- Gives thread to the screws that hold a tracing head on top of a thin-walled arm.
- The arm is a steel tube, 50 wide and 86 high with 2 mm walls; 46 mm is free inside. The part lies under the top wall and goes in through the open end.
- Datum: tube end, centre line. M5 screws at 24 and 68 mm, 14 mm each side. Two 4 mm dowels on the centre line at 34 and 73 mm.
- An M8 cap screw with a 13 mm head, and its key, must pass through at 19 mm.
- Load: about 2 kg, plus 40 N sideways, 140 mm above the tube.
- Needed: five a year.

An M5 thread in the 2 mm wall would have only 2.5 pitches. This plate gives it 6 mm, or 7.5 pitches. The side pull makes 40 × 0.14 = 5.6 N·m; across screws 28 mm apart, that is about 100 N on each of the two loaded ones.

I saw it from 40 × 6 mm S235 flat bar, 75 mm long, and weld it in. The 40 mm width leaves 3 mm each side in the tube, clear of its inner corners. The length takes in all the holes, with the outermost dowel 5 mm from the end.

Drilling and tapping wait until after welding and go through the tube's own holes, so weld movement can't put the patterns out of line. The dowel holes are reamed later, through head, tube and plate together, once the head is set. A 14.5 mm hole lets the M8 screw's head through.

The part in FreeCAD (millimetres):

```python
"""Nut plate. x = 0 is the pivot at the arm's other end and x runs toward the tube's open end, which is at x = 384;
y = 0 is the centre line and z = 0 the plate's top face, against the tube's top wall."""

import FreeCAD as App
import Part
from FreeCAD import Vector

REACH = 428                 # x of the tracing head's own zero, from which PLATE_SCREWS and PLATE_DOWELS are measured
NUT_PLATE_X, NUT_PLATE_W, NUT_PLATE_T = (306, 381), 40, 6                   # inside the tube, takes the tracer's screws
DROP_X = 365
DROP_ACCESS_D = 14.5
PLATE_SCREWS = [(x, y) for x in (-112, -68) for y in (-14, 14)]
PLATE_DOWELS = [(-117, 0), (-78, 0)]


def drill(x, y, d):
    """A cutter for a hole through the plate."""
    return Part.makeCylinder(d / 2, NUT_PLATE_T + 2, Vector(x, y, -NUT_PLATE_T - 1))


NUT_PLATE_HOLES = [*(drill(REACH + x, y, 5) for x, y in PLATE_SCREWS),
                   *(drill(REACH + x, y, 4) for x, y in PLATE_DOWELS),
                   drill(DROP_X, 0, DROP_ACCESS_D)]

plate = Part.makeBox(NUT_PLATE_X[1] - NUT_PLATE_X[0], NUT_PLATE_W, NUT_PLATE_T,
                     Vector(NUT_PLATE_X[0], -NUT_PLATE_W / 2, -NUT_PLATE_T))

result = plate.cut(NUT_PLATE_HOLES)
Part.show(result)
```
